We need the sheet for a small motor's stator core. Sheets are stacked 21 mm long and bonded on a plastic tube, 10.95 mm across, with a key 1.5 wide and 0.65 high. Dimensions are from the tube's axis.

Twelve magnets turn round the core with their inner faces at radius 15.22 mm. Between magnet and core there must be room for a 0.2 mm epoxy coat on each and 0.3 mm of sea water.

The core carries nine coils, each of 12 turns of wire 0.78 mm over its enamel, wound in place through the slot openings. Powder insulation adds 0.15 mm to the slot walls. The motor gives 0.7 N m at 4,600 rpm and 0.9 N m at its peak. The finished core is sealed in epoxy. Plan for 4,000 cores a year.

Twelve magnets make six pole pairs, so at 4,600 rpm the field alternates at 460 Hz. Thin sheet keeps eddy losses down: 0.35 mm M270-35A, sixty to a stack. At 240,000 sheets a year a progressive die pays.

The outside is set by the gap. A radius of 14.5 mm leaves 0.72 mm to the magnets, enough for two coats and the water.

Nine teeth, 3.2 mm wide, carry the coils. Each tooth's flux splits both ways in the yoke, which therefore needs 1.6 mm and has 2 mm between the 11 mm bore and the 15 mm circle. The keyway, 1.6 × 0.7 mm, lies under a tooth, where it doesn't narrow the yoke between teeth.

The shoes are 7 mm wide to gather flux from the magnets. They leave more than 2 mm open, so the wire passes after powdering. The corners at the foot of each tooth and under its shoe have 0.25 mm radii, which help the powder to cover them. The shoes' tips are left sharp, so the powder there is thinner than 0.15 mm. That won't do at their inner corners, 3.5 mm from the tooth's middle: the turns lie in layers of 7, 4 and 1, and the last turn, at about 1.6 + 0.15 + 2 × 0.78 = 3.3 to 4.1 mm, rests on such a corner. The inner corners must have the 0.25 mm radius too, before the die is made: in the program, the fillet's limit becomes `STATOR_D / 2 - 0.5`. The outer corners, at the gap, stay sharp, and the wire must be guided clear of them in winding.

The part in CadQuery (millimetres):

```python
"""Stator lamination."""

import math
import cadquery as cq

KEY_W = 1.6
KEY_H = 0.7
TEETH = 9
SHEET_T = 0.35
SHEET_CORNER = 0.25
STATOR_D, STATOR_BORE, YOKE_D = 29, 11, 15
TOOTH_W, SHOE_X, SHOE_W = 3.2, 13.2, 7


def make_tooth():
    tip_x = math.sqrt((STATOR_D / 2) ** 2 - (SHOE_W / 2) ** 2)
    return (
        cq.Workplane("XY")
        .moveTo(0, -TOOTH_W / 2)
        .lineTo(SHOE_X, -TOOTH_W / 2)
        .lineTo(SHOE_X, -SHOE_W / 2)
        .lineTo(tip_x, -SHOE_W / 2)
        .threePointArc((STATOR_D / 2, 0), (tip_x, SHOE_W / 2))
        .lineTo(SHOE_X, SHOE_W / 2)
        .lineTo(SHOE_X, TOOTH_W / 2)
        .lineTo(0, TOOTH_W / 2)
        .close()
        .extrude(SHEET_T)
    )


def make_lamination():
    tooth = make_tooth()
    sheet = cq.Workplane("XY").circle(YOKE_D / 2).extrude(SHEET_T)
    for i in range(TEETH):
        sheet = sheet.union(tooth.rotate((0, 0, 0), (0, 0, 1), 90 + i * 360 / TEETH))
    sheet = (
        sheet.edges("|Z")
        .filter(lambda e: math.hypot(e.Center().x, e.Center().y) < STATOR_D / 2 - 1)
        .fillet(SHEET_CORNER)
    )
    bore = cq.Workplane("XY").circle(STATOR_BORE / 2).extrude(SHEET_T)
    key = cq.Workplane("XY").center(0, STATOR_BORE / 2).rect(KEY_W, 2 * KEY_H).extrude(SHEET_T)
    return sheet.cut(bore).cut(key)


result = make_lamination()
```
